A servo motor drives the wrist-bending axis of a heavy robot through one spur pair. Your part is the driving gear on the motor's shaft.

Measure from the motor's flange, along the shaft. The shaft is 24 mm thick, with an 8 mm key; it starts at a shoulder at 8 mm and ends at 50 mm. The shoulder is 29 mm across and lies flush with the end of the motor's pilot, which stands still around it, from 30 to 110 mm across. The driven wheel has 68 teeth of module 2, stands 100 mm to the side, and its teeth lie from 66 to 88 mm. On the same axis as that wheel turns another, also with 68 teeth of module 2 and 140 mm across, whose teeth lie from 42 to 64 mm; don't touch it once the motor is in place. Motor and gear go in together through an 80 mm bore.

The motor gives 12 N m, 30 at peak, both ways, and runs at up to 3,800 rpm in grease. We build 400 a year.

At 100 mm centres and module 2, a 68-tooth wheel needs a pinion of 32 teeth. It is 68 mm across the tips and passes the 80 mm bore. On the way in, its tips overlap the other wheel's by 34 + 70 - 100 = 4 mm; the teeth are alike, so it slides through them once they are turned into mesh.

The teeth lie beyond the shaft's end, so the pinion is a long sleeve of 81 mm. Its rear 44 mm are bored to fit the shaft; ahead of that the bore opens to 33 mm. The hub is 46 mm thick, which leaves 7 mm to the other wheel's tips. The teeth are 24 mm wide, 1 mm more than the wheel's at each side, and stop 1 mm short of that other wheel.

The peak puts 30 / 0.032 = 940 N on the teeth, which is modest. Speed matters more: the pitch line runs at 12.7 m/s. So the part is turned and hobbed from 16MnCr5, case-hardened against wear, and ground to run quietly.

The key carries the torque. An M6 set screw opposite it stops the pinion from creeping along the shaft.

The pinion sits against the shaft's shoulder at 8 mm, and the motor's still pilot ends at the same 8 mm. A hub 46 mm across to its very end would rub on the pilot, with no gap. So the last 1 mm is turned down to a collar 29 mm across, which touches only the shoulder and keeps the hub 1 mm off the pilot. The keyway cuts through the collar on one side; the rest of the ring bears.

The part in FreeCAD (millimetres):

```python
"""J5 pinion. z = 0 is the teeth's far end, 89 mm from the motor's flange, and z points back to the motor."""

import math
import FreeCAD as App
import Part
from FreeCAD import Vector

UP = Vector(0, 0, 1)
BACK = Vector(-1, 0, 0)
KEY_WIDTH, KEY_HIGH = 8, 3
KEY_ROOM = 0.3
LEAD = 0.8  # lead-in chamfer
BACKLASH = 0.12


def polar(r, angle):
    return r * math.cos(math.radians(angle)), r * math.sin(math.radians(angle))


def keyway(shaft, z0, z1):
    """The keyway of a hub, toward +x."""
    width = KEY_WIDTH + 0.02
    return Part.makeBox(shaft / 2 + KEY_HIGH + KEY_ROOM, width, z1 - z0, Vector(0, -width / 2, z0))


def tooth_ring(module, teeth):
    """An involute wheel's outline, 20 degrees, with a tooth on +x."""
    pitch = module * teeth / 2
    base, tip, root = pitch * math.cos(math.radians(20)), pitch + module, pitch - 1.25 * module

    def involute(r):
        angle = math.acos(min(base / r, 1))
        return math.tan(angle) - angle

    def point(r, k, side):
        half = (math.pi * module / 2 - BACKLASH) / (2 * pitch) + involute(pitch) - involute(r)
        return Vector(*polar(r, 360 * k / teeth + side * math.degrees(half)), 0)

    start, edges = max(base, root), []
    radii = (start, (start + 2 * tip) / 3 - 0.45 * module, tip)
    for k in range(teeth):
        if start > root:
            edges.append(Part.makeLine(point(root, k, -1), point(start, k, -1)))
        edges.append(Part.Arc(*(point(r, k, -1) for r in radii)).toShape())
        edges.append(Part.Arc(point(tip, k, -1), Vector(*polar(tip, 360 * k / teeth), 0), point(tip, k, 1)).toShape())
        edges.append(Part.Arc(*(point(r, k, 1) for r in reversed(radii))).toShape())
        if start > root:
            edges.append(Part.makeLine(point(start, k, 1), point(root, k, 1)))
        edges.append(Part.makeLine(point(root, k, 1), point(root, (k + 1) % teeth, -1)))
    return Part.Face(Part.Wire(edges))


SHAFT, SHAFT_L = 24, 50
PILOT_L = 8
COLLAR_T, COLLAR_L = 2.5, 1  # meets the shaft's shoulder, and keeps the hub off the motor's still pilot

GEARBOX_REAR = -195
WHEEL_MODULE = 2
PINION_TEETH = 32
WHEEL_FACE = 22
WHEEL_X, WHEEL_L = -86, 43  # front face, and from there to the teeth's end
HUB = 46

length = WHEEL_X - WHEEL_L + WHEEL_FACE + 1 - GEARBOX_REAR - PILOT_L
grip = length - SHAFT_L + PILOT_L - 2
bore = SHAFT / 2
shoulder = length - COLLAR_L

# Toothed wheel, hub and collar
wheel = tooth_ring(WHEEL_MODULE, PINION_TEETH).extrude(UP * (WHEEL_FACE + 2))
hub = Part.makeCylinder(HUB / 2, shoulder - LEAD)
hub_lead = Part.makeCone(HUB / 2, HUB / 2 - LEAD, LEAD, Vector(0, 0, shoulder - LEAD))
collar = Part.makeCylinder(bore + COLLAR_T, length)
body = wheel.multiFuse([hub, hub_lead, collar]).removeSplitter()

# Bore, with room around it below the grip
cuts = [
    Part.makeCylinder(bore + 4.5, grip + 1, Vector(0, 0, -1)),
    Part.makeCylinder(bore, length + 2, Vector(0, 0, -1)),
    Part.makeCone(bore, bore + LEAD, LEAD, Vector(0, 0, length - LEAD)),
    keyway(SHAFT, grip, length),
]

# M6 set screw
screw_depth = (HUB - SHAFT) / 2 + 1
cuts.append(Part.makeCylinder(6 / 2, screw_depth + 1.5, Vector(-HUB / 2 + screw_depth + 0.5, 0, length - 14), BACK))

for tool in cuts:
    body = body.cut(tool)

result = body.removeSplitter()
Part.show(result)
```
